- In a robot's base a flat bundle of leads winds and unwinds like a clock spring as the waist turns 360° either way. This part is its hub. Heights are from the lower plate on which the bundle slides.
- Bundle: 9 mm thick, 108 mm high, between plates 115 mm apart; the upper plate's top is at 121 mm. The hub turns in a 164 mm hole in each plate. No lead may flex tighter than ten times its thickness, and the thickest is 8 mm.
- The leads must pass from the coil into a turning tube above, 70 mm outside and 60 mm inside. Its lower end is at 143 mm, with M6 threads at 156 mm, at 0° and 90°.
- Below, a switch's driver blade, 60 × 10 mm, must be turned too. It stands from 7.5 to 1 mm under the datum. The switch's body starts 10 mm under the datum.
- A fixed flange hangs at 175 mm.
- Drag: about 4 N m. 150 a year.

Ten times the 8 mm lead gives an 80 mm radius, so the drum is Ø160. It is hollow, with a 4 mm wall, because the leads must go inside to reach the tube.

They enter through a window that spans 55° and the full 115 mm between the plates. The leads bend in over one of its upright edges and could chafe on a sharp one, so both are rounded by 1.5 mm, inside and out. Above it a cone gathers the leads into an Ø84 neck that sockets onto the tube. Below it the 7 mm floor has a slot for the switch's blade. Two small slots beside the window take straps that hold the bundle.

Window, cone and slots would need a complicated mould. At 150 a year the drum is sintered from PA12 powder, without tooling or supports.

Two M6 screws hold the neck to the tube. The drag puts only 4 / 0.035 / 2 = 57 N on each. The neck ends 8 mm under the fixed flange.

CAD program (FreeCAD, mm):

```python
"""Cable drum. The lower plate's top, from which the brief counts heights, is at Z = 61 here.
The leads go in at the window, and gather under the neck. The slots take the straps that hold the bundle."""

import math
import FreeCAD as App
import Part
from FreeCAD import Vector


def polar(radius, angle, centre=(0, 0)):
    return centre[0] + radius * math.cos(math.radians(angle)), centre[1] + radius * math.sin(math.radians(angle))


CLEAR = {3: 3.4, 4: 4.5, 5: 5.5, 6: 6.6, 8: 9, 10: 11, 12: 13.5, 16: 17.5}
ORIGIN = (0, 0)
FLOOR_RECESS = 10
THIN_LEAD = 8
FLAT_POWER_THICK = 6
FLEX_RATIO = 10
THICKEST_LEAD = max(FLAT_POWER_THICK, THIN_LEAD)
DRUM, DRUM_WALL, DRUM_LOW, DRUM_NECK, DRUM_TOP, DRUM_WINDOW, DRUM_SCREWS = 2 * FLEX_RATIO * THICKEST_LEAD, 4, 54, 204, 228, (-95, -40), 217
GUIDE_THICK = 6
LOW_POST = 45
HIGH_POST = 115
CASSETTE_LOW = FLOOR_RECESS + LOW_POST + GUIDE_THICK
CASSETTE_HIGH = CASSETTE_LOW + HIGH_POST
RISER = 70
RISER_WALL = 5
RISER_HUB = 84
RISER_PLAY = 0.4
SWITCH_DRIVER = (60, 10)
WINDOW_ROUND = 1.5  # on the window's upright edges, over which the leads bend in


def broken(profile):
    """A turned profile (radius, z) or (radius, z, chamfer) as plain points."""
    points = []
    for before, here, after in zip([profile[-1], *profile], profile, [*profile[1:], profile[0]]):
        size = here[2] if len(here) > 2 else 0
        points += [tuple(h + (o - h) * size / math.dist(here[:2], other[:2]) for h, o in zip(here[:2], other)) for other in (before, after)] if size else [here[:2]]
    return points


def turned(profile):
    points = [Vector(r, 0, z) for r, z in broken(profile)]
    face = Part.Face(Part.makePolygon(points + points[:1]))
    return face.revolve(Vector(0, 0, 0), Vector(0, 0, 1), 360)


DRUM_PINS = [(angle, DRUM_SCREWS) for angle in (0, 90)]
HUB_SEAT, RISER_BORE = RISER_HUB / 2 - 0.5, RISER - 2 * RISER_WALL


def hub_hole(angle, level):
    """A screw hole through the hub's wall, with a flat seat for the head."""
    way, centre = Vector(*polar(1, angle), 0), Vector(0, 0, level)
    start = RISER / 2 - 1
    hole = Part.makeCylinder(CLEAR[6] / 2, HUB_SEAT - start, centre + way * start, way)
    spot = Part.makeCylinder(11 / 2, 1, centre + way * HUB_SEAT, way)
    return hole.fuse(spot)


outside, inside, socket, eaves = DRUM / 2, DRUM / 2 - DRUM_WALL, (RISER + RISER_PLAY) / 2, CASSETTE_HIGH + GUIDE_THICK + 1
drum = turned([(0, DRUM_LOW), (outside, DRUM_LOW, 1), (outside, eaves), (RISER_HUB / 2, DRUM_NECK - 4), (RISER_HUB / 2, DRUM_TOP, 1), (socket, DRUM_TOP, 1), (socket, DRUM_NECK),
               (RISER_BORE / 2, DRUM_NECK), (RISER_BORE / 2, DRUM_NECK - 4), (inside, eaves - 3), (inside, CASSETTE_LOW), (0, CASSETTE_LOW)])

corners = [Vector(x, y, CASSETTE_LOW) for x, y in (ORIGIN, *[polar(DRUM, angle) for angle in DRUM_WINDOW], ORIGIN)]
window = Part.Face(Part.makePolygon(corners)).extrude(Vector(0, 0, CASSETTE_HIGH - CASSETTE_LOW))
drum = drum.cut(window).removeSplitter()
# only the window's four upright edges are as long as it is high
drum = drum.makeFillet(WINDOW_ROUND, [e for e in drum.Edges if abs(e.BoundBox.ZLength - (CASSETTE_HIGH - CASSETTE_LOW)) < 0.1])

for level in (CASSETTE_LOW + 3, CASSETTE_HIGH - 3):
    slot = Part.makeBox(outside - inside + 3, 10, 4, Vector(inside - 2, -5, level - 2))
    slot.rotate(Vector(0, 0, 0), Vector(0, 0, 1), DRUM_WINDOW[1] + 20)
    drum = drum.cut(slot)

length, width = SWITCH_DRIVER[0] + 2, SWITCH_DRIVER[1] + RISER_PLAY
drum = drum.cut(Part.makeBox(length, width, CASSETTE_LOW - DRUM_LOW, Vector(-length / 2, -width / 2, DRUM_LOW)))

for pin in DRUM_PINS:
    drum = drum.cut(hub_hole(*pin))

result = drum.removeSplitter()
Part.show(result)
```
